This is the valve cylinder nearest the player on a three-valve trumpet. Heights are from the underside of its lower cap; angles run counterclockwise from above, with 0° toward the player.

- Piston: 16.986 mm across, 60 mm long, its foot at 26 mm when up and 10 mm when down. Oil alone seals it, with 0.01 to 0.04 mm of play.
- Four tubes, 13.5 mm outside and 11.7 mm bore (11.5 mm at 225°), join square to the axis: 225° at 47.5 mm, 315° at 38 mm, 60° at 35 and 53.5 mm.
- A 1 mm guide plate drops in from above and rests at 91 mm. Its lugs reach 9.35 mm from the axis: 4.9 mm wide at 0°, 2.9 mm at 180°. It must not turn.
- Screw caps: 19 x 0.5 mm thread, skirt up to 8.5 mm; 21 x 0.5 mm thread, skirt from 118.5 mm, ceiling at 124 mm.
- The next casing's axis is 24 mm away at 180°.
- Posts at 110 and 111.5 mm pass on up to 80 N from the mouthpiece.
- Wet breath; 400 a year.

The piston's fit decides most of this piece. The bore is 17 mm and is honed after all brazing and soldering, since heat would pull it out of round. I turn the casing from brass, 19.5 mm outside, which leaves 1.25 mm of wall and 4.5 mm to its neighbour.

Above the guide the bore opens to 19 mm. The two notches reach 9.4 mm from the axis, so their cutters pass down the wider bore. They are 5 and 3 mm wide, and the guide fits one way only. A cone at 30° to the axis leads the piston from the wide bore into the narrow one. Outside, the top swells to 21 mm, which keeps 1.1 mm behind the notches and carries the upper thread.

Each port is an 11.7 mm hole with a 13.6 mm seat cut flat, 8.9 mm from the axis. The tube is let into it, which sets its depth and leaves a gap for braze. Both threads end in a 1.1 mm relief, where 0.65 mm of wall remains.

The model, in CadQuery:

```python
"""First casing."""

from math import cos, radians, sin, tan
import cadquery as cq

BORE = 11.7  # medium-large bore
TUBE_D = 13.5
SOLDER_GAP = 0.05
SEAT_D = TUBE_D + 2 * SOLDER_GAP  # what a tube is soldered into
CASING_D, BALUSTER_D = 19.5, 21
CASING_Z0, BALUSTER_Z, CASING_Z1 = 2, 85, 124
CASING_BORE, UPPER_BORE = 17, 19  # the piston's bore is honed after all soldering
RELIEF_W = 1.1
RELIEF_DEPTH = 0.35
BOTTOM_THREAD, TOP_THREAD = 19, BALUSTER_D
GUIDE_Z, NOTCH_H, LEAD_IN = 91, 2, 30  # the guide's seat, and the cone above it that leads the piston in
CONE_Z = GUIDE_Z + NOTCH_H + (UPPER_BORE - CASING_BORE) / 2 / tan(radians(LEAD_IN))
NOTCH_D = {1: 5, -1: 3}  # wide toward +x, narrow toward -x: a valve seats one way round only
NOTCH_X = {side: side * ((UPPER_BORE - d) / 2 - 0.1) for side, d in NOTCH_D.items()}
PORT_SEAT = 8.9  # from the axis to the flat seat that each knuckle is let into
LOOP_Z, LOOP_RISE = {1: 35, 2: 39, 3: 40}, 18.5  # the lower leg, and the upper above it
LOOP_ANGLE = {1: 60, 2: 65, 3: 225}  # the first and second, toward +y
INLET = {3: (135, 47), 2: (225, 40), 1: (225, 47.5)}  # the third, toward +y
OUTLET = {3: (315, INLET[2][1]), 2: (315, INLET[1][1]), 1: (315, 38)}
TOP_CAP_Z = 118.5
BOTTOM_CAP_H = 8.5
BOTTOM_RELIEF_Z = BOTTOM_CAP_H - RELIEF_W


def polar(radius, angle, z=0):
    return radius * cos(radians(angle)), radius * sin(radians(angle)), z


def section(*corners):
    """Half section of a round piece, from corners (radius, z)."""
    return cq.Workplane("XZ").polyline(corners).close()


def make_ring_piece(d, bore, length):
    """A ring from z = 0 up, to cut a thread's relief with."""
    return cq.Workplane("XY").circle(d / 2).circle(bore / 2).extrude(length)


def ports(valve):
    return INLET[valve], OUTLET[valve], *((LOOP_ANGLE[valve], LOOP_Z[valve] + rise) for rise in (0, LOOP_RISE))


def facing(port, radius=0):
    return cq.Workplane(cq.Plane(origin=polar(radius, *port), xDir=(0, 0, 1), normal=polar(1, port[0])))


def make_casing_blank():
    low, top, body = BOTTOM_THREAD / 2, TOP_THREAD / 2, CASING_D / 2
    casing = section(
        (CASING_BORE / 2, CASING_Z0), (low - 0.3, CASING_Z0), (low, CASING_Z0 + 0.3), (low, BOTTOM_CAP_H), (body, BOTTOM_CAP_H),
        (body, BALUSTER_Z - 0.8), (top, BALUSTER_Z), (top, CASING_Z1 - 0.3), (top - 0.3, CASING_Z1), (UPPER_BORE / 2, CASING_Z1),
        (UPPER_BORE / 2, CONE_Z), (CASING_BORE / 2, GUIDE_Z + NOTCH_H)).revolve(360, (0, 0, 0), (0, 1, 0))
    for d, z in ((BOTTOM_THREAD, BOTTOM_RELIEF_Z), (TOP_THREAD, TOP_CAP_Z)):
        casing = casing.cut(make_ring_piece(d + 1, d - 2 * RELIEF_DEPTH, RELIEF_W).translate((0, 0, z)))
    return casing


valve = 1

casing = make_casing_blank()
for side, d in NOTCH_D.items():
    notch = cq.Workplane("XY", origin=(NOTCH_X[side], 0, GUIDE_Z)).circle(d / 2).extrude(CONE_Z - GUIDE_Z)
    casing = casing.cut(notch)
for d, radius in ((BORE, 0), (SEAT_D, PORT_SEAT)):
    for port in ports(valve):
        casing = casing.cut(facing(port, radius).circle(d / 2).extrude(CASING_D))

result = casing
```
